Design the stem that carries a toy robot's steering head and turns it from a hobby servo. Heights are from the lower end of the head tube, a plain ABS bore that is 10.3 mm wide there and 10.0 mm at its upper end, 11 mm up.

- The servo's spline, 4.8 mm with 21 teeth, reaches from 1.9 mm below the datum to 1.1 mm above, with its teeth on the upper 2.6 mm. The servo's boss ends where the spline begins. Between boss and tube, the servo's housing leaves a space 12.7 mm wide round the axis.
- The head's socket spans 11.1 to 16.4 mm. It is 9.78 mm round with flats 7.38 mm apart at its mouth, and narrows slightly upward. An M3 screw comes down through the head to clamp it, and is undone often.
- The head puts 0.7 N m of bending on the stem; the servo gives up to 0.18 N m of torque.
- The head must not lift out, and the servo must not be clamped against the tube.

It turns 35 degrees each way, greased, indoors. We need 10,000 a year.

The stem slides in ABS and is bent at the same time, so it is acetal, injection moulded. The journal tapers from 10.1 to 9.8 mm with the tube. That keeps 0.2 mm of running clearance and lets the whole journal draw from one mould half, with no parting line on the running face.

A 12 mm flange below the tube stops the head from lifting out. It is 1.1 mm thick in a 1.9 mm gap, which leaves 0.4 mm above it and 0.4 mm over the servo, so nothing is clamped.

The keyed end is 5.4 mm long with flats 7.4 mm apart, slightly tapered so that the screw draws the head tight. Across the flats, its weaker way, the section modulus round the screw hole is about 69 mm³, so 0.7 N m gives 10 MPa.

The socket for the spline is 2.6 mm deep. A thread cut in plastic would wear with repeated use, so the top has a 4 mm hole, 6 mm deep, for a 5 mm long M3 insert.

The model, in FreeCAD:

```python
"""Horn. The steering stem: it sits on the servo's spline, runs in the head tube with its flange underneath, and carries the head bracket; z runs up the steering axis, and the lower end of the head tube is at z = 15"""

import math

import FreeCAD as App
import Part
from FreeCAD import Vector

PITCH = 12
HALF = PITCH / 2
LEAD_IN = 0.3
RIB = 1
DRAFT = 0.6
TUBE_BORE = 3.6
TIGHT = 0.04  # interference of the spline
COVER_LOW = -15
HOUSING_WALL = 1.4
SERVO_H = 22.7
SERVO_BOSS_H = 4
SPLINE_D, SPLINE_TEETH, SPLINE_H = 4.8, 21, 3
SPLINE_GROOVE = (0.24, 0.3, 2.6)  # deep, wide, long
SPLINE_TOP = SERVO_H + SERVO_BOSS_H + SPLINE_H
SERVO_LOW = COVER_LOW + HOUSING_WALL  # the servo's underside, on the floor of its housing
HEAD_W = 15
HEAD_TOP = HEAD_W + 3 * HALF
TUBE_LOW = 15
TUBE_TOP = 26
TUBE_OUT = 14
HORN_JOURNAL = (10.1, 9.8)
HORN_FLANGE = 12
HORN_LIFT = 0.4  # between flange and head tube, so that the servo is never clamped against the tube
HORN_FLATS, HORN_END = 7.4, HEAD_TOP - 1.6  # the keyed end that carries the head bracket
HORN_INSERT = (3, 5)  # M3, and its length
UP, DOWN = Vector(0, 0, 1), Vector(0, 0, -1)


def post(d, height, base, direction=UP, draft=DRAFT):
    """A drafted boss or core pin, d across at its root."""
    shrink = height * math.tan(math.radians(draft))
    return Part.makeCone(d / 2, d / 2 - shrink, height, base, direction)


def turned(*profile):
    """A solid of revolution about z, from (r, z) corners."""
    points = [Vector(r, 0, z) for r, z in profile]
    face = Part.Face(Part.makePolygon(points + points[:1]))
    return face.revolve(Vector(0, 0, 0), UP, 360)


def horn_key():
    """The horn's end, with two flats; its screw draws the bracket down on its taper."""
    height = HORN_END - TUBE_TOP
    low_x = HORN_FLATS / 2
    high_x = low_x - height * math.tan(math.radians(DRAFT))
    y = -TUBE_OUT / 2
    points = [
        Vector(-low_x, y, TUBE_TOP),
        Vector(low_x, y, TUBE_TOP),
        Vector(high_x, y, HORN_END),
        Vector(-high_x, y, HORN_END),
    ]
    flats = Part.Face(Part.makePolygon(points + points[:1])).extrude(Vector(0, TUBE_OUT, 0))
    return post(HORN_JOURNAL[1], height, Vector(0, 0, TUBE_TOP)).common(flats)


def spline_socket(z):
    """For a micro servo's spline, 4.8 mm with 21 teeth."""
    deep, wide, _ = SPLINE_GROOVE
    socket = Part.makeCylinder((SPLINE_D - TIGHT) / 2, SPLINE_H, Vector(0, 0, z))
    r = (SPLINE_D + wide) / 2 - deep + TIGHT
    tooth = Part.makeCylinder((wide - TIGHT / 2) / 2, SPLINE_H, Vector(r, 0, z))
    teeth = [tooth.rotated(Vector(0, 0, 0), UP, i * 360 / SPLINE_TEETH) for i in range(SPLINE_TEETH)]
    return socket.cut(teeth)


spline, (size, long) = SERVO_LOW + SPLINE_TOP, HORN_INSERT
low, flange = spline - SPLINE_GROOVE[2], TUBE_LOW - HORN_LIFT
horn = turned(
    (0, low),
    (HORN_FLANGE / 2, low),
    (HORN_FLANGE / 2, flange),
    (HORN_JOURNAL[0] / 2, flange),
    (HORN_JOURNAL[1] / 2, TUBE_TOP),
    (0, TUBE_TOP),
)
horn = horn.fuse(horn_key()).removeSplitter()
horn = horn.makeChamfer(LEAD_IN, [e for e in horn.Edges if e.CenterOfMass.z > HORN_END - 0.01])
horn = horn.cut(spline_socket(spline - SPLINE_H))
end = Vector(0, 0, HORN_END)
horn = horn.cut(Part.makeCylinder((size + 1) / 2, long + RIB, end, DOWN))
horn = horn.cut(post(TUBE_BORE, HORN_END - spline, end, DOWN))

result = horn.removeSplitter()
Part.show(result)
```
